Staff take this cover off when a hotel robot has lost power, because the hand releases for its bays lie behind it. It must come away with four screws.

Depth is measured rearward from the back plate, height from the top of the ledge below.
- Four M4 spacers end at depth 55, at x = ±60, heights 65 and 429.
- Side shells and top cap end at depth 53.5. Their outline is 372 mm wide and 544 mm high, with 46 mm upper corners.
- The release knobs reach depth 62.
- A speaker, 72 × 32 mm, centred at height 469, reaches depth 73. It must be heard.
- Circuit boards inside need some air.
- The ledge ends at depth 94; stay inside it.

Leave about 1 mm to every neighbour. Indoors, wiped daily, bumped against walls. 1,000 a year.

The shell is a shallow ABS tray, moulded with 3 mm walls. It starts at depth 54.5 and is 34 mm deep, so its outside stops at 88.5 mm, within the ledge. Inside, that clears the speaker by more than 10 mm.

Its outline follows the neighbours: 372 mm wide, with 46 mm upper corners. The back is crowned at 2,500 mm, and the side and top edges have a 22 mm radius, which glances off a wall. The bottom edge stays square above the ledge.

Four hollow towers reach in to the spacers. Each has a 2.5 mm seat with a 4.5 mm hole, so ordinary short M4 screws do, with their heads sunk about 30 mm. The 11 mm bore guides the key.

There are two groups of twenty slots, 26 × 3.5 mm. The upper group lies over the speaker and lets out sound and warm air; the lower one, 113 mm above the ledge, lets air in. The sides have 2 degrees of draft.

CAD program (build123d, mm):

```python
"""Rear shell, lying on its open rim: z = 0 is depth 54.5 and z points rearward; y = 0 is 247 above the ledge and y points up.
LEDGE_TOP, BAY_Z, SPEAKER_Z and INLET_Z are heights above the floor; BACK_Y and CABINET_REAR are measured rearward from the wheel axle."""

from functools import cache
from math import radians, tan
from build123d import *

WALL, THIN_WALL, DRAFT = 3, 2.5, 1
CLEAR = {3: 3.4, 4: 4.5, 5: 5.5, 6: 6.6, 8: 9}  # ISO 273 medium
ON_BASE = (Align.CENTER, Align.CENTER, Align.MIN)
LEDGE_TOP = 452
CABINET_HALF, CABINET_FRONT, CABINET_REAR = 186, -166.5, 215.5
DOOR_TOP = 962
LEAF_CORNER = 32
CROWN_R = 2500
REAR_DEPTH, REAR_EDGE_R = 34, 22
CAP_ROWS = [  # y, top, shoulder radius, crown
    (CABINET_FRONT, DOOR_TOP, LEAF_CORNER, 0.5), (-130, 979, 37, 2), (-80, 994, 43, 4), (-10, 1006, 49, 6),
    (65, 1010, 50, 6), (140, 1008, 50, 5), (CABINET_REAR, 996, 46, 0.5)]
BAY_Z = (568, 830)
MID_Z = sum(BAY_Z) / 2
BACK_Y = 160
BACK_T = 2
REAR_POSTS, REAR_POST_L = [(x, z) for x in (-60, 60) for z in (-182, 182)], 55
SPEAKER_Z = 921
INLET_Z = 565


def lean(height, angle=DRAFT):
    return height * tan(radians(angle))


def level(z):
    return Plane.XY.offset(z)


def panel(plane, x0, x1, y0, y1, r=0):
    """A rectangle between these limits, with corners of radius r."""
    with BuildSketch(plane) as sketch:
        with Locations(((x0 + x1) / 2, (y0 + y1) / 2)):
            Rectangle(abs(x1 - x0), abs(y1 - y0))
        if r:
            fillet(sketch.vertices(), r)
    return sketch.sketch


def discs(plane, points, d):
    with BuildSketch(plane) as sketch:
        with Locations(*points):
            Circle(d / 2)
    return sketch.sketch


def slots(plane, points, length, width):
    with BuildSketch(plane) as sketch:
        with Locations(*points):
            SlotOverall(length, width)
    return sketch.sketch


def pierce(sketch, reach=8):
    """Cuts the sketch through whatever lies within reach on both of its sides."""
    extrude(sketch, reach, both=True, mode=Mode.SUBTRACT)


def cones(plane, points, d, height, angle=0.6):
    """Drafted pillars, d across on the plane and growing along its normal."""
    with BuildPart() as pillars:
        with Locations(*[plane.location * Pos(*point) for point in points]):
            Cone(d / 2, d / 2 + lean(height, angle), height, align=ON_BASE)
    return pillars.part


def pillow(outline, depth, taper, edge_r, inset, rounded=lambda edge: True, crown_r=CROWN_R):
    """A panel on z = 0, crowned across x, with its chosen outer edges rounded."""
    with BuildPart() as form:
        extrude(outline, depth + 1, taper=taper)
        with Locations(Location((0, 0, depth - crown_r), (90, 0, 0))):
            Cylinder(crown_r - inset, 2000, mode=Mode.INTERSECT)
        crown = max((face for face in form.faces() if face.geom_type != GeomType.PLANE), key=lambda face: face.area)
        fillet([edge for edge in crown.edges() if rounded(edge)], edge_r - inset)
    return form.part


REAR_Y = CABINET_REAR + 1


@cache
def rear_form(inset):
    _, top, corner, _ = CAP_ROWS[-1]
    with BuildSketch() as outline:
        add(panel(Plane.XY, inset - CABINET_HALF, CABINET_HALF - inset, LEDGE_TOP + 1 - MID_Z + inset, top - MID_Z - inset))
        fillet(outline.vertices().group_by(Axis.Y)[-1], corner - inset)
    return pillow(outline.sketch, REAR_DEPTH, 2, REAR_EDGE_R, inset, lambda edge: edge.center().Y > -200)


def rear_towers(inset, height):
    """Hollow towers that sink the rear shell's screws."""
    return cones(level(BACK_Y + BACK_T + REAR_POST_L - REAR_Y + inset), REAR_POSTS, 16 - 2 * inset, height, 1.5)


with BuildPart() as shell:
    add(rear_form(0))
    add(rear_form(WALL), mode=Mode.SUBTRACT)
    add(rear_towers(0, REAR_DEPTH - 2.5))
    add(rear_towers(THIN_WALL, REAR_DEPTH), mode=Mode.SUBTRACT)
    pierce(discs(Plane.XY, REAR_POSTS, CLEAR[4]))
    pierce(slots(level(REAR_DEPTH), [(x, z - MID_Z + 8 * k) for x in (-45, -15, 15, 45) for z in (INLET_Z, SPEAKER_Z) for k in range(-2, 3)], 26, 3.5))

result = shell.part
```
